- Origin: plan centre at the keel's underside; x left, y rear, z up, mm. This is the deck of a 110 g ducted quadcopter, surface at z 20.
- Lower shell: 132×110, R15; its 0.55 lip stands 0.65 inside the outline, top z 11.5. Its rim ends at z 10.5, its four ducts, 46 bore and 1 thick, at z 10.7. Eight 1.4 screws rise through seats at z 14.3: (±57.2,±47), (±14,±48.5).
- Fans: 44.6 diameter at (±38.5,±26), z 11.3 to 18.8.
- Battery, 36 g: 23 wide, y −40.25 to 35, z 8 to 20. Side lugs reach x ±13.2, 3.8 long at y 9, top z 18.75; front tongue 8 wide, 2.2 out. It slides back 5, then lifts out. A thumb must free it with 5 to 15 N.
- Battery plug: 10 wide, 13 over ears, y −42.1, top z 15.9.
- Flight board, under the bay: 24 wide, 88 long, top z 5.3; its lead plugs reach z 6.85.
- Camera: 9 wide, 2 mm pins at y −51.3, z 6.1, roof 4.5 above their axis; stop it 30° down. On each pin a rubber friction ring, 2 bore and 1 thick, is squeezed to 0.8 between camera and bearing. The lower shell has the bearings' lower halves.
- Falls from 0.75 m. Make 50,000 yearly.

The battery decides most of this shape. Its bay is 23.5 mm wide, for 0.25 mm of play a side, and the deck itself holds the lugs down. Two notches 5 mm long let the 3.8 mm lugs out once the pack has slid back.

Moulded ABS can include the catch: an arm in the bay floor, 13 mm wide, 1 mm thick and 12.5 mm long to a bump 1.2 mm high. With 0.1 mm of play under the pack it bends 1.1 mm, at a strain of 1.5 x 1 x 1.1 / 12.5² = 1.1%. Its push of 4.2 N becomes 6 to 12 N along the 55 degree flank.

The ducts start at 46 mm, leaving 0.7 mm at the fan tips, and flare to rounded 49 mm mouths so that air enters smoothly. Ribs under the deck close the camera's bearings, stop it at 30 degrees and back up the battery plug. The windows for lugs and plug open downward, so the core forms them without slides.

CAD program (CadQuery, mm):

```python
"""Upper shell."""

import cadquery as cq
from math import asin, cos, radians, sin, sqrt, tan


def slope(degrees):
    return tan(radians(degrees))


width, length, height, corner = 132, 110, 20, 15
wall, rim_wall, draft, rib_draft = 1.0, 1.2, 1, 0.75
seam_z = 10.7
lip_height, lip_wall, lip_play = 0.8, 0.55, 0.1
upper_lean = 1.5
deck_inset, chamfer_angle = 2.8, 42
brow_flat, brow_run, brow_angle = 11, 20, 11  # the chamfer flattens over the camera
tile_pitch, tile, tile_depth = 4.8, 4.7, 0.15
deck_wall = wall + tile_depth
deck_under = height - deck_wall
fan_x, fan_y = 38.5, 26
throat_r, mouth_r, mouth_depth = 23, 24.5, 3.7
screw_pilot = 1.1
boss_d = 3.2
well_top = 14.3
shell_screws = [(sx * x, sy * y) for x, y in ((57.2, 47), (14, 48.5)) for sx in (-1, 1) for sy in (-1, 1)]
bay_width, bay_front, recess_end, recess_angle, bay_corner = 23.5, -40.5, 43, 30, 1.5
bay_floor = 7.9
pack_lift = 0.1
pack_rear = 35
pack_slide = 5
tray_z = bay_floor + pack_lift
notch_x, notch_y, notch_length = 13.5, 13.7, 5
tray_top, tray_floor = height - rim_wall, 0.9
detent_arm, detent_width, detent_slot = 12.5, 13, 1.2
detent_rise, detent_crest, detent_ramp = 1.2, 0.6, 55
detent_base = 2 * detent_rise / slope(detent_ramp) + detent_crest
detent_y = pack_rear - (tray_top - tray_z) * slope(draft) + detent_base / 2 - 0.05
detent_root, detent_tip = detent_y - detent_crest / 2 - detent_arm, detent_y + detent_base / 2 + 0.2
floor_z = tray_z + tray_floor
pack_board_size = (20, 11.4, 1.0)
pack_board_z = floor_z + 1
pack_board_top = pack_board_z + pack_board_size[2]
socket_size = (10, 4, 5)
plug_width = 10
plug_depth = 3
contact_z = pack_board_top + socket_size[2] / 2
plug_y = bay_front - 0.1 - plug_depth / 2
pivot_y = -51.3
pivot_z = 6.1
camera_range = 30
camera_width = 9
camera_top = 4.5
camera_back = 3.6
pivot_d = 2
pivot_play = 0.1
camera_gap = 0.2
notch_top = 11.2
ring_room = 0.8
cheek_wall = 1.2
cheek_end = -48
cheek_x = camera_width / 2 + ring_room
fan_axes = [(sx * fan_x, sy * fan_y) for sx in (-1, 1) for sy in (-1, 1)]


def both_sides(x, *rest):
    return [(x, *rest), (-x, *rest)]


def copies(piece, points):
    """The piece repeated at each of the points."""
    return cq.Workplane().pushPoints(points).eachpoint(lambda loc: piece.val().moved(loc))


def plan(inset):
    """The body's outline, drawn in by inset."""
    return cq.Sketch().rect(width - 2 * inset, length - 2 * inset).vertices().fillet(corner - inset)


def chamfer_line(inset, z, rise=0.0):
    """The outline as a line whose middle stretch at the front stands higher by rise."""
    a, b, bend = width / 2 - inset, length / 2 - inset, (brow_flat + brow_run) / 2
    r = corner - inset
    k = r * (1 - sqrt(0.5))
    return (
        cq.Workplane(origin=(0, 0, z))
        .moveTo(brow_run, -b)
        .lineTo(a - r, -b)
        .threePointArc((a - k, -b + k), (a, -b + r))
        .lineTo(a, b - r)
        .threePointArc((a - k, b - k), (a - r, b))
        .lineTo(-a + r, b)
        .threePointArc((-a + k, b - k), (-a, b - r))
        .lineTo(-a, -b + r)
        .threePointArc((-a + k, -b + k), (-a + r, -b))
        .lineTo(-brow_run, -b)
        .bezier([(-brow_run, -b, 0), (-bend, -b, 0), (-bend, -b, rise), (-brow_flat, -b, rise)])
        .polyline([(-brow_flat, -b, rise), (brow_flat, -b, rise)])
        .bezier([(brow_flat, -b, rise), (bend, -b, rise), (bend, -b, 0), (brow_run, -b, 0)])
        .wire()
        .val()
    )


def upper_skin(side=0.0, top=0.0):
    """The upper body as one solid, less side at the walls and top at the deck."""
    edge, past = deck_inset + top * slope(chamfer_angle / 2), 1
    drop, brow_drop = ((edge + past) * slope(angle) for angle in (chamfer_angle, brow_angle))
    lines = [
        chamfer_line(-past, seam_z - past),
        chamfer_line(-past, height - top - drop, drop - brow_drop),
        chamfer_line(edge, height - top),
    ]
    return (
        cq.Workplane(origin=(0, 0, seam_z))
        .placeSketch(plan(side))
        .extrude(height - seam_z + past, taper=upper_lean)
        .intersect(cq.Workplane(obj=cq.Solid.makeLoft(lines, True)))
    )


def chequer(area):
    """The sunk squares of the chequer that lie within an area."""
    columns, rows = int(width / 2 / tile_pitch), int(length / 2 / tile_pitch)
    centres = [
        (i * tile_pitch, (j + 0.5) * tile_pitch)
        for i in range(-columns, columns + 1)
        for j in range(-rows, rows)
        if (i + j) % 2
    ]
    z = height - tile_depth
    within = cq.Workplane(origin=(0, 0, z)).placeSketch(area).extrude(1)
    squares = cq.Workplane(origin=(0, 0, z)).pushPoints(centres).rect(tile, tile).extrude(1)
    return squares.intersect(within).solids().filter(lambda s: s.Volume() > 1)


def block(size, at, z0, z1, taper=rib_draft, round_to=0):
    """A rib or pocket that has its size at z0 and narrows toward z1."""
    lean = abs(z1 - z0) * slope(taper)
    start = cq.Sketch().rect(*size)
    end = cq.Sketch().rect(size[0] - 2 * lean, size[1] - 2 * lean)
    if round_to:
        start = start.vertices().fillet(round_to)
        end = end.vertices().fillet(round_to - lean)
    return (
        cq.Workplane(origin=(at[0], at[1], z0))
        .placeSketch(start, end.moved(cq.Location((0, 0, z1 - z0))))
        .loft(ruled=True)
    )


def peg(d, z0, z1, taper=rib_draft):
    """A boss or cored hole that has its diameter at z0 and narrows toward z1."""
    return (
        cq.Workplane("XZ")
        .polyline([(0, z0), (d / 2, z0), (d / 2 - abs(z1 - z0) * slope(taper), z1), (0, z1)])
        .close()
        .revolve(360, (0, 0, 0), (0, 1, 0))
    )


def pilot_hole(z0, z1):
    """A screw's cored hole with a lead-in at z0."""
    way, r = (1 if z1 > z0 else -1), screw_pilot / 2
    return (
        cq.Workplane("XZ")
        .polyline([(0, z0), (r + 0.2, z0), (r, z0 + way * 0.3), (r - 0.03, z1), (0, z1)])
        .close()
        .revolve(360, (0, 0, 0), (0, 1, 0))
    )


def bay_block(grow):
    """The battery bay with its finger recess, grown by a wall."""
    stop = pack_rear + pack_slide + grow
    knee = height - (recess_end - pack_rear - pack_slide) / slope(recess_angle) - grow * slope(recess_angle / 2)
    top, floor = height - grow / 2, bay_floor - grow
    side_view = (
        cq.Workplane("YZ")
        .polyline([
            (-length, 0),
            (stop - knee * slope(draft), 0),
            (stop, knee),
            (stop + 8 * slope(recess_angle), knee + 8),
            (-length, knee + 8),
        ])
        .close()
        .extrude(bay_width, both=True)
    )
    size = (bay_width + 2 * grow, recess_end - bay_front + 2 * grow)
    return block(size, (0, (recess_end + bay_front) / 2), top, floor, draft, bay_corner + grow).intersect(side_view)


def duct_mouth(grow):
    """The air in the upper duct with its flared mouth, grown by a wall."""
    r, neck = throat_r + (height - mouth_depth - seam_z) * slope(rib_draft), height - mouth_depth
    flare = ((mouth_r - r) ** 2 + mouth_depth ** 2) / (2 * (mouth_r - r))
    top = height + 0.2 - grow / 2
    bend = flare - grow
    sweep = asin((top - neck) / bend)
    middle, end = ((r + flare - bend * cos(a), neck + bend * sin(a)) for a in (sweep / 2, sweep))
    return (
        cq.Workplane("XZ")
        .moveTo(0, seam_z)
        .lineTo(throat_r + grow, seam_z)
        .lineTo(r + grow, neck)
        .threePointArc(middle, end)
        .lineTo(0, top)
        .close()
        .revolve(360, (0, 0, 0), (0, 1, 0))
    )


def bay_windows():
    """Openings from below for the plug and the tongue, the lugs and the detent's arm."""
    windows = block((plug_width + 0.45, 7.2), (0, bay_front + 1.6), bay_floor - 2, deck_under)
    for at in both_sides(notch_x - 1.2, notch_y - pack_slide / 2):
        windows = windows.union(block((2.9, notch_length + pack_slide + 0.6), at, bay_floor - 2, deck_under))
    inner, outer = detent_width / 2, detent_width / 2 + detent_slot
    reach = detent_tip - detent_root
    slot = (
        cq.Workplane(origin=(0, detent_root, bay_floor - wall - 0.5))
        .polyline([
            (-outer, 0),
            (-inner, 0),
            (-inner, reach),
            (inner, reach),
            (inner, 0),
            (outer, 0),
            (outer, reach + detent_slot),
            (-outer, reach + detent_slot),
        ])
        .close()
        .extrude(wall + 1)
    )
    return windows.union(slot)


def lug_notches():
    return (
        cq.Workplane(origin=(0, 0, deck_under - 0.5))
        .pushPoints(both_sides(notch_x - 1.2, notch_y))
        .rect(2.4, notch_length)
        .extrude(height + 0.5 - (deck_under - 0.5))
    )


def cheek(z0, z1, y0):
    """One half of the left camera bearing: a wall from z0 to z1, with an upright face for the friction ring."""
    way, lean = (1 if z1 > z0 else -1), abs(z1 - z0) * slope(rib_draft)
    pivot = (
        cq.Workplane("YZ", origin=(cheek_x, pivot_y, pivot_z))
        .circle(pivot_d / 2 + pivot_play)
        .extrude(2 * cheek_wall, both=True)
    )
    return (
        cq.Workplane("XZ", origin=(0, y0, 0))
        .polyline([
            (cheek_x, z0),
            (cheek_x, z0 + way * 2.2),
            (cheek_x - lean + 0.02, z1),
            (cheek_x + cheek_wall + lean, z1),
            (cheek_x + cheek_wall, z0),
        ])
        .close()
        .extrude(y0 - cheek_end)
        .intersect(block((width, cheek_end - y0 - 2 * lean), (0, (cheek_end + y0) / 2), z0, z1, -rib_draft))
        .cut(pivot)
    )


def camera_stop():
    """Where the camera's roof meets its stop when it looks fully down: y, z."""
    y, a = camera_back - wall, radians(camera_range)
    z = camera_top - y * slope(draft)
    return pivot_y + y * cos(a) - z * sin(a), pivot_z + y * sin(a) + z * cos(a)


shell = upper_skin().cut(upper_skin(rim_wall, deck_wall))

# Rebate for the lower shell's lip
shell = shell.cut(
    cq.Workplane(origin=(0, 0, seam_z))
    .placeSketch(plan(rim_wall - lip_wall - lip_play))
    .extrude(lip_height, taper=upper_lean)
)

inside = bay_block(wall).union(copies(duct_mouth(wall), fan_axes))
# Screw bosses, camera bearings, camera stop and the plug's backing rib
keeper = cheek(pivot_z, height, -length / 2 + 1.7)
stop_y, stop_z = camera_stop()
inside = (
    inside.union(copies(peg(boss_d, well_top, height, -rib_draft), shell_screws))
    .union(keeper)
    .union(keeper.mirror("YZ"))
    .union(block((2 * cheek_x + cheek_wall, wall), (0, stop_y - wall / 2), stop_z, height, -rib_draft))
    .union(block((plug_width, wall), (0, plug_y - plug_depth / 2 - wall / 2 - 0.1), contact_z - 1, height, -rib_draft))
    .intersect(
        upper_skin(rim_wall / 2, deck_wall / 2)
        .union(cq.Workplane().box(width, length, seam_z, centered=(True, True, False)))
    )
)

shell = (
    shell.union(inside)
    .cut(copies(duct_mouth(0), fan_axes))
    .cut(bay_block(0))
    .cut(bay_windows())
    .cut(lug_notches())
    .cut(block((camera_width + 2 * camera_gap + 0.2, 2 * rim_wall), (0, -length / 2), seam_z, notch_top))
)

# The detent clicks up behind the battery; slid back over it, the battery is lifted until its lugs stand in the notches
detent = (
    cq.Workplane("YZ", origin=(0, detent_y, bay_floor))
    .polyline([
        (-detent_base / 2, 0),
        (detent_base / 2, 0),
        (detent_crest / 2, detent_rise),
        (-detent_crest / 2, detent_rise),
    ])
    .close()
    .extrude(detent_width / 2 - 0.5, both=True)
)

shell = (
    shell.union(detent)
    .cut(copies(pilot_hole(well_top, deck_under), shell_screws))
    .cut(chequer(plan(deck_inset - 0.2)))
)

result = shell
```
